Cables reach our robot's lifting carriage in a 38 mm conduit on each side, which hangs in a long free loop. It enters through a gland in an 8 mm side plate. The gland must not carry the loop, so hold the conduit further out.

Datum: the point where the conduit's axis leaves the side plate. The conduit runs straight out and then turns down; it is to be tied about 200 mm out and 45 below the axis. The gland is 54 across and stands out 22. Your part may stand before or behind the conduit, and is carried by the side plate alone. The loop pulls down with 50 N and sways with 30 N to the front and back. Shot hits it all day. 40 a year, one for each side.

One flat plate on edge does this: 8 mm S355, laser-cut, welded to the side plate by its root. As it is flat, turning it over serves the other side.

It stands 32 before the conduit's axis, mid-plane to axis, which clears the 54 gland by 1. That leaves no room for a weld behind the plate's middle, where a 4 mm fillet would reach 3 under the gland and keep it off its seat. So a 4 mm fillet runs down the front and round both ends, and behind only along the last 10 at top and bottom, where it clears the gland by over 1. The program notes this weld for the welder. The arm is 52 wide and reaches 236 out, where its end turns down. There two holes of 8.5, 186 and 210 out and 44 below the axis, take the conduit's tie. A small barb stands at the tip, and between root and tip the arm arches upward.

Sway governs, as it bends the plate the weak way: 30 N x 198 mm / (52 x 8² / 6) = 11 MPa. The loop's weight gives under 3 MPa. Tumbling breaks the edges, which could otherwise chafe the conduit.

CAD program (CadQuery, mm):

```python
"""Horn, drawn flat. The side plate's face is at x = 112, y = 0 is the height of the conduit's axis, and z = 0 is the plate's mid-plane, 32 before that axis."""

import math
import cadquery as cq

WEDGE_X = 112
HORN_T = 8


def beside(points, t):
    """The line that runs t to the left of a folded line."""
    spots = [cq.Vector(p[0], p[1]) for p in points]
    ways = [(b - a).normalized() for a, b in zip(spots, spots[1:])]
    moved = []
    for point, spot, a, b in zip(points, spots, ways[:1] + ways, ways + ways[-1:]):
        spot = spot + cq.Vector(-a.y - b.y, a.x + b.x) * (t / (1 + a.dot(b)))
        moved.append((spot.x, spot.y, *(r - math.copysign(1, a.cross(b).z) * t for r in point[2:])))
    return moved


def folded(points, t, thickness):
    """A sheet that lies to the left of a folded line through (x, y) or (x, y, corner radius)."""
    corners = points + beside(points, t)[::-1]
    sheet = cq.Workplane("XY").polyline([p[:2] for p in corners]).close().extrude(thickness / 2, both=True)
    for x, y, *radius in corners:
        if radius:
            sheet = sheet.edges(cq.selectors.NearestToPointSelector((x, y, 0))).fillet(radius[0])
    return sheet


# Weld to the side plate: a 4 fillet down the root's front and round both ends, and behind, toward the gland, only along the last 10 at top and bottom
horn = folded([(WEDGE_X, -26), (176, -26, 56), (236, 46, 34), (284, 0, 40), (284, -58)], 52, HORN_T)
tab = cq.Workplane("XY").box(18, 38, HORN_T).translate((339, -39, 0)).edges("|Z and >X").fillet(3)
horn = (
    horn.union(tab)
    .faces(">Z")
    .workplane(origin=(0, 0, 0))
    .pushPoints([(298, -44), (322, -44)])
    .hole(8.5)  # for the conduit's tie
)

result = horn
```
